This is the left side of a 10 kV switch's frame, upright on a sheet wall; places are distance ahead of it and height from the middle insulators. It joins five cross members, three 110 mm ahead at heights 280, 0 and −460 mm, two on the wall at 200 and −240 mm, and carries two shafts at (70, 140) and (70, −560) whose 25 mm journals run in 34 mm bushes with M6 bolts 26 mm above and below; welded cranks bar them from entering endways. Outside it stand 12 mm spigots for spring anchors at (28, −95) and (90, −333) and for buffers (up to 22 J) at (39, 82) and (39, −502), a spring pulls up to 1.2 kN 85 mm outside its face, the wall's M10 holes lie 25 mm outside its middle plane at 305 and −635 mm, and 300 are needed a year.

This plate carries shafts, springs and buffers, so its holes must keep their places. I laser-cut them in one flat blank of 6 mm S235 and fold one edge; the steel welds readily to the cross members.

- **Shape:** 990 mm high and 110 mm deep, with a 40 mm foot turned outward. The inner face stays free for the cross members, and the wall bolts can be reached.
- **Shaft openings:** each 34.2 mm hole opens to the front through a 26 mm slot. The journal drops in, then the bush slides in from the side and traps it. Behind the hole, 53 mm of web remains.
- **Spring load:** 1.22 kN × 85 mm is 104 N·m. Half goes up the web and half down: 52 N·m on 98 × 6²/6 mm³ averages 88 MPa. The blow on a buffer is still to be tested.
- **Spigot holes:** 12.2 mm locates the anchors and buffer pins for welding.

The part in OpenSCAD (millimetres):

```openscad
// Left switch cheek.

$fn = 96;
eps = 0.1;

CLEAR_10 = 11;  // clearance hole for M10
CHEEK_T = 6;
CHEEK_H = [-660, 330];
CHEEK_DEPTH = 110;
CHEEK_FLANGE = 40;
SWITCH_BOLTS = [for (h = [CHEEK_H[0] + 25, CHEEK_H[1] - 25]) [-25, h]];
MAIN_SHAFT = [70, 140];  // depth, height
EARTH_SHAFT = [70, -560];
LOAD_SWING = 120;  // of the shafts; the load switch's blades open by 60
EARTH_SWING = 90;
JOURNAL_D = 25;
BEARING_D = 34;
BEARING_BOLTS = [-52 / 2, 52 / 2];
TOGGLE_R = 60;
SPRING_SPAN = 274;
ANCHOR_HOLE = 12.2;
STOP_TURN = 102;
STOP_R = 66;

// shaft, swing of the shaft, 1 as drawn closed or -1 open, middle heading of the toggle crank
DRIVES = [
    [MAIN_SHAFT, LOAD_SWING, 1, 80],
    [EARTH_SHAFT, EARTH_SWING, -1, 265]
];

function polar(radius, angle, centre = [0, 0]) =
    centre + radius * [cos(angle), sin(angle)];

// The spring passes dead centre at half swing, and throws the shaft to either end.
function spring_anchor(drive) =
    let (crank = polar(TOGGLE_R, drive[1] / 2))
    polar(sqrt(pow(SPRING_SPAN, 2) - pow(crank[1], 2)) - crank[0], drive[3] + 180, drive[0]);

// One buffer ends the toggle crank's swing both ways.
function stop_spot(drive) =
    polar(STOP_R, drive[3] + drive[2] * (drive[1] / 2 + STOP_TURN), drive[0]);

// The section of the bent strip; the inner radius is its thickness.
module folded() {
    t = CHEEK_T;
    bend = [-t / 2 - t, 2 * t];
    steps = $fn / 4;
    polygon(concat(
        [[t / 2, CHEEK_DEPTH], [-t / 2, CHEEK_DEPTH]],
        [for (k = [0 : steps]) polar(t, -90 * k / steps, bend)],
        [[-CHEEK_FLANGE, t], [-CHEEK_FLANGE, 0]],
        [for (k = [0 : steps]) polar(2 * t, -90 + 90 * k / steps, bend)]
    ));
}

// A hole through the web, at a depth and height.
module web_hole(d, spot) {
    translate([0, spot[1], spot[0]])
        rotate([0, 90, 0])
            cylinder(d = d, h = CHEEK_T + 2 * eps, center = true);
}

difference() {
    translate([0, CHEEK_H[1], 0])
        rotate([90, 0, 0])
            linear_extrude(CHEEK_H[1] - CHEEK_H[0])
                folded();

    for (spot = SWITCH_BOLTS)
        translate([spot[0], spot[1], -eps])
            cylinder(d = CLEAR_10, h = CHEEK_T + 2 * eps);

    // the shafts drop in from the front
    for (shaft = [MAIN_SHAFT, EARTH_SHAFT]) {
        web_hole(BEARING_D + 0.2, shaft);
        translate([-CHEEK_T / 2 - eps, shaft[1] - (JOURNAL_D + 1) / 2, shaft[0]])
            cube([CHEEK_T + 2 * eps, JOURNAL_D + 1, CHEEK_DEPTH - shaft[0] + eps]);
        for (dh = BEARING_BOLTS)
            web_hole(6, shaft + [0, dh]);
    }

    for (drive = DRIVES) {
        web_hole(ANCHOR_HOLE, spring_anchor(drive));
        web_hole(ANCHOR_HOLE, stop_spot(drive));
    }
}
```
